This arm carries one rotor of a small folding drone; we need 400,000 a year. Origin: rotor axis at the arm's underside, x outward, z up.

- Fold axis: vertical at x -73.5, y 3.6, the root's centreline turned 17° there. The body leaves z 2.8 to 10.6, with a spigot 8 across and 1.8 high below and a socket 6.2 across above. Travel 113°, ended by ribs on the body that meet the root's sides: the -y side when open, the +y side when folded.
- A sprung detent, nose radius 0.7, bears on the knuckle at 226° from the root's centreline and must hold both ends of travel.
- Motor: 7 x 20, along x at z 5.6, front face at x -9.4, pressed up by the cover. Its two leads leave through the fold axis.
- Rotor shaft: 1.5, in a bush 4 x 1.3 pressed in from below at z 10.2. A 4.3 head above it rests at z 12.6 and takes pushes.
- Crown gear, on that shaft and driven by the motor's pinion: 16.4 across, z 4.8 to 9.8. It turns inside the arm.
- Cover: closes the underside from x -37.5 outward; 1.4 screws at (-10.1, ±7) and (-34, 0), each through a boss 4.7 across that reaches up to z 3.
- Blades sweep above z 16.3.
- Landing: 10 N toward the fold, at z -32.8.

The arm has to house a drive and survive a landing, so it is an ABS channel, open downward, 0.9 thick and injection moulded in a plain two-plate tool.

The landing load bends the root by 10 x 39.5 = 395 N mm. Two side walls 0.9 thick and 7.8 deep would carry that at 22 MPa. They thicken to 2.2 and 2.6 at the knuckle, and the thicker side takes the open stop.

The knuckle has an 8.2 bore for the spigot and a 6 mm trunnion on top, bored 3.4 for the leads. The leads' way in is cut from above, which keeps the ring closed below, where the stops bear. Two notches 0.35 deep, 113° apart, take the detent.

Two ribs with half-round seats of 6.95 grip the motor, and slots above it let heat out. The bush's seat is blind: a 0.9 floor with a 2 mm hole separates it from the head's well, so a push on the rotor lands on the floor and not on the bush.

The model, in CadQuery:

```python
"""Arm A."""

import math
import cadquery as cq

WALL, SHELL, ARM_WALL, DRAFT = 0.95, 1.0, 0.9, 1.0
PILOT, BOSS = 1.1, 3.0  # thread-forming screws
REACH, OFFSET = 73.5, 3.6  # from pivot to rotor, along and across the arm
FOLD = 113
KNUCKLE_BORE = 8.2
PIVOT_D = 6
PIVOT_BORE = 3.4
PIVOT_H = 1.8
LEAF_AT = 226
NOTCH = 0.35
ARM_HALF, ARM_H, ARM_BEND, ROOT_Z, ROOT_H = 5.7, 12.7, 17, 2.8, 10.6
RAMP, RAMP_SKEW = (-52, -46.5), -25
POD_R, POD_H, LOBE_H, LOBE_R, LOBE_X = 10, 15.8, 8.2, 7.8, 5.2
EAR, EAR_D, EAR_H, EAR_TOP = (-10.1, 7), 4.7, 3, 9.2  # EAR_D is the cover's boss round each screw's head, for which the arm is cut away up to EAR_H
VENTS, VENT_Y, VENT_W = [(-12.7, 3.2), (-18.1, 4), (-24, 4)], 2.2, 1.6  # (x, length)
TIE_X = -34
COVER_SEAT = 9.8
ROOT_WALL = {-1: (2.6, 2.3), 1: (2.2, 1.35)}  # the arm's sides at the knuckle and at its bend; the open stop bears on the thicker
MOTOR_D = 7
MOTOR_Z = 5.6
CRADLES = (-15.2, -27)
BUSH_D = 4
UPPER_BUSH_Z = 10.2
WELL_Z, WELL_HOLE = 12.6, 2  # the floor of the pod's well, and the shaft's way through it
PRESS = 0.05
NECK_D = 4.3


def polar(r, angle, about=(0, 0)):
    return about[0] + r * math.cos(math.radians(angle)), about[1] + r * math.sin(math.radians(angle))


def lean(height, draft=DRAFT):
    return abs(height) * math.tan(math.radians(draft))


def rect(u0, u1, v0, v1, r=0):
    return [(u0, v0, r), (u1, v0, r), (u1, v1, r), (u0, v1, r)]


def inset(corners, by):
    """Corners (u, v, radius) moved inward: by one amount, or by one for each edge that starts at a corner."""
    by = by if isinstance(by, (list, tuple)) else [by] * len(corners)
    points = [cq.Vector(c[0], c[1]) for c in corners]
    ways = [(b - a).normalized() for a, b in zip(points, points[1:] + points[:1])]
    hand = math.copysign(1, sum(a.cross(b).z for a, b in zip(points, points[1:] + points[:1])))
    out = []
    for k, (c, p) in enumerate(zip(corners, points)):
        a, b = ways[k - 1], ways[k]
        turn, side = a.cross(b).z * hand, cq.Vector(-a.y, a.x) * hand
        slide = (by[k - 1] * a.dot(b) - by[k]) / turn if abs(turn) > 0.3 else -by[k] * turn / (1 + a.dot(b))
        q = p + side * (by[k - 1] if abs(turn) > 0.3 else (by[k - 1] + by[k]) / 2) + a * slide
        r = c[2] if len(c) > 2 else 0
        out.append((q.x, q.y, r and max(r - math.copysign(1, turn) * min(by[k - 1], by[k]), 0.2)))
    return out


def outline(corners, w=0, plane="XY"):
    """A closed wire through corners (u, v, radius)."""
    points, ends = [cq.Vector(c[0], c[1]) for c in corners], []
    for k, (c, p) in enumerate(zip(corners, points)):
        r = c[2] if len(c) > 2 else 0
        if not r:
            ends.append((p, None, p))
            continue
        a, b = points[k - 1] - p, points[(k + 1) % len(points)] - p
        half = a.getAngle(b) / 2
        a, b = a.normalized(), b.normalized()
        reach = r / math.tan(half)
        ends.append((p + a * reach, p + (a + b).normalized() * (r / math.sin(half) - r), p + b * reach))
    wire = cq.Workplane(plane, origin=(0, 0, w)).moveTo(ends[0][0].x, ends[0][0].y)
    for (_, middle, end), (start, _, _) in zip(ends, ends[1:] + ends[:1]):
        if middle is not None:
            wire = wire.threePointArc((middle.x, middle.y), (end.x, end.y))
        if (start - end).Length > 1e-5:
            wire = wire.lineTo(start.x, start.y)
    return wire.close()


def stack(levels):
    """A solid ruled through (w, corners)."""
    return cq.Workplane(obj=cq.Solid.makeLoft([outline(corners, w).val() for w, corners in levels], True))


def prism(corners, w0, w1, draft=0):
    """The outline stands at w0 and leans in by the draft on its way to w1."""
    if not draft:
        return outline(corners, w0).extrude(w1 - w0)
    return stack([(w0, corners), (w1, inset(corners, lean(w1 - w0, draft)))])


def turned(profile, at=(0, 0)):
    """A profile of (radius, height, corner radius) revolved about the vertical."""
    return outline(profile, plane="XZ").revolve(360, (0, 0), (0, 1)).translate((*at, 0))


def post(at, d, root, tip, draft=0.5):
    """A boss or a hole, d across at its tip and wider by the draft toward its root."""
    return turned([(0, root), (d / 2 + lean(tip - root, draft), root), (d / 2, tip), (0, tip)], at)


def gather(parts):
    """Several parts on one workplane."""
    return cq.Workplane().newObject([s for part in parts for s in part.vals()])


def pivot_at():
    """The fold's axis, in the arm's frame."""
    return -REACH, OFFSET


def arm_plan(wall=0):
    """The arm from the knuckle's round end to the pod, with its bend and its flare."""
    pivot, half = pivot_at(), ARM_HALF
    knee = pivot[0] + OFFSET / math.tan(math.radians(ARM_BEND))
    shift = half * math.tan(math.radians(ARM_BEND / 2))
    end = polar(half, 180 - ARM_BEND, pivot)
    return inset([(*polar(half, 90 - ARM_BEND, end), half), (*polar(half, 270 - ARM_BEND, end), half), (knee - shift, -half, 20), (-11.5, -half, 9),
                  (-4.5, -8.5), (-4.5, 8.5), (-11.5, half, 9), (knee + shift, half, 12)], wall)


def arm_form(wall=0):
    below = -1 - wall
    plan = arm_plan(wall)
    edge = ROOT_H - 0.4 - wall
    beam = stack([(below, inset(plan, -lean(ROOT_Z - below))), (edge, inset(plan, lean(edge - ROOT_Z))), (ROOT_H - wall, inset(plan, 0.55))])
    half = ARM_HALF - 0.7 - wall * 0.6
    crown = [(-58.6 + 2 * wall, -half), (-11.5, -half, 9), (-4.5, -half - 2.8), (-4.5, half + 2.8), (-11.5, half, 9), (-50.2 + 2 * wall, half)]
    levels = ((ROOT_H - 0.3, 0, -1), (ROOT_H + 0.9, 0.4, 2), (ROOT_H + 1.6, 1.1, 4.5), (ARM_H, 2.2, 7))
    crown = stack([(z - wall, inset(crown, [side] * 5 + [ramp])) for z, side, ramp in levels])
    top = POD_R - lean(POD_H) - wall
    pod = turned([(0, below), (POD_R - wall + lean(below), below), (top, POD_H - wall, 3 - wall), (0, POD_H - wall)])
    slope = (POD_R - 0.1 - LOBE_R) / LOBE_X
    apex = LOBE_X + LOBE_R / slope
    side = (apex - 2.2) * slope / math.sqrt(1 - slope ** 2)
    lobe = prism(inset([(2.2, -side), (apex, 0, LOBE_R), (2.2, side)], wall - lean(below)), below, LOBE_H - wall, DRAFT)
    notch = prism(inset(rect(LOBE_X + LOBE_R - 1.2, 16, -2.3, 2.3), -wall), 4.4 - wall, LOBE_H + 1, -DRAFT)
    return beam.union(crown).union(pod).union(lobe.cut(notch))


def arm_step():
    """All that lies under the arm's stepped rim."""
    step = cq.Workplane("XZ").polyline([(-140, ROOT_Z), (RAMP[0], ROOT_Z), (RAMP[1], 0), (70, 0), (70, -30), (-140, -30)]).close().extrude(80, both=True)
    return step.rotate((RAMP[0], 0, 0), (RAMP[0], 0, 1), RAMP_SKEW)


def pilot(at, mouth, end):
    """The hole for a thread-forming screw, with its lead-in."""
    way, r, taper = math.copysign(1, end - mouth), PILOT / 2, lean(end - mouth, 0.3)
    return turned([(0, mouth - way), (r + 0.2, mouth - way), (r + 0.2, mouth), (r + taper, mouth + way * 0.3), (r - taper, end), (0, end)], at)


def ears():
    return [(EAR[0], s * EAR[1]) for s in (1, -1)]


def cover_screws():
    return [*ears(), (TIE_X, 0)]


def lead_way():
    # The leads' way into the knuckle is cut from above, so that its ring stays closed below, where the stops bear
    return prism(rect(KNUCKLE_BORE / 2 - 0.4, ARM_HALF, -1.15, 1.15), ROOT_Z + 3, ROOT_H + 3, -0.5)


def root_wall(s):
    """Thickens the channel's side toward the knuckle, where the bending is greatest."""
    start, knee = polar(ARM_HALF - ROOT_WALL[s][0], 90 * s - ARM_BEND, pivot_at()), pivot_at()[0] + OFFSET / math.tan(math.radians(ARM_BEND))
    return prism([start, (knee + 0.6 * s, s * (ARM_HALF - ROOT_WALL[s][1])), (RAMP[0], s * (ARM_HALF - 0.7)), (RAMP[0], 14 * s), (start[0], 14 * s)], ARM_H + 1, -2, DRAFT)


def knuckle_place(part):
    """A part moved from the origin to the knuckle."""
    return part.rotate((0, 0, 0), (0, 0, 1), -ARM_BEND).translate((*pivot_at(), 0))


def cradle(x, z0, z1, half):
    """A rib across the arm with a half-round seat for the motor."""
    seat = cq.Workplane("YZ", origin=(x - 2, 0, MOTOR_Z)).circle((MOTOR_D - PRESS) / 2).extrude(4)
    return prism(rect(x - 0.55, x + 0.55, -half, half), z0, z1, 0.5).cut(seat)


def vent_slots(rows, z0, z1):
    return [prism(rect(x - length / 2, x + length / 2, s * VENT_Y - VENT_W / 2, s * VENT_Y + VENT_W / 2, 0.4), z0, z1) for x, length in rows for s in (1, -1)]


def make_arm_a():
    """The front right and rear left arm."""
    inner = [knuckle_place(post((0, 0), 2 * ARM_HALF - 0.9, -2, 14, 0)), post((0, 0), NECK_D + 2.4, POD_H, UPPER_BUSH_Z), post((TIE_X, 0), BOSS + 0.1, ARM_H, EAR_H)]
    inner += [root_wall(s) for s in (1, -1)] + [prism(rect(COVER_SEAT, 14, s * 1.85, s * 2.95), LOBE_H, SHELL, 0.5) for s in (1, -1)]
    inner += [cradle(x, ARM_H + 1, MOTOR_Z + 0.1, 8) for x in CRADLES]
    arm = arm_form().cut(arm_form(ARM_WALL).cut(gather(inner))).cut(arm_step())

    arm = arm.union(gather([turned([(0, EAR_H - 1), (BOSS / 2 + 0.05, EAR_H - 1), (BOSS / 2 - 0.02, EAR_TOP, 1.3), (0, EAR_TOP)], at) for at in ears()]))
    r = PIVOT_D / 2
    arm = arm.union(turned([(0, ROOT_H - 0.3), (r, ROOT_H - 0.3), (r, ROOT_H + PIVOT_H - 0.3), (r - 0.3, ROOT_H + PIVOT_H), (0, ROOT_H + PIVOT_H)], pivot_at()))
    arm = arm.cut(gather([post(at, EAR_D + 0.2, -1, EAR_H) for at in ears()] + [pilot(at, EAR_H, EAR_TOP - 1.5) for at in cover_screws()]))

    cuts = [post((0, 0), KNUCKLE_BORE, ROOT_Z - 1, ROOT_H - WALL), post((0, 0), PIVOT_BORE, ROOT_H - 2, ROOT_H + 3, 0), lead_way()]
    cuts += [post(polar(ARM_HALF - NOTCH + 0.8, a), 1.6, ROOT_H + 1, ROOT_Z - 0.1) for a in (LEAF_AT, LEAF_AT - FOLD)]  # detent notches: open, folded
    arm = arm.cut(knuckle_place(gather(cuts)))

    r, hole, well, under = BUSH_D / 2, WELL_HOLE / 2, NECK_D / 2 + 0.25, WELL_Z - ARM_WALL
    arm = arm.cut(turned([(0, UPPER_BUSH_Z - 1), (r + 0.3, UPPER_BUSH_Z - 1), (r + 0.3, UPPER_BUSH_Z), (r, UPPER_BUSH_Z + 0.3), (r, under), (hole, under), (hole, WELL_Z),
                          (well, WELL_Z), (well + 0.05, POD_H + 1), (0, POD_H + 1)]))
    return arm.cut(gather(vent_slots(VENTS, ROOT_H + 0.3, ARM_H + 1)))


result = make_arm_a()
```
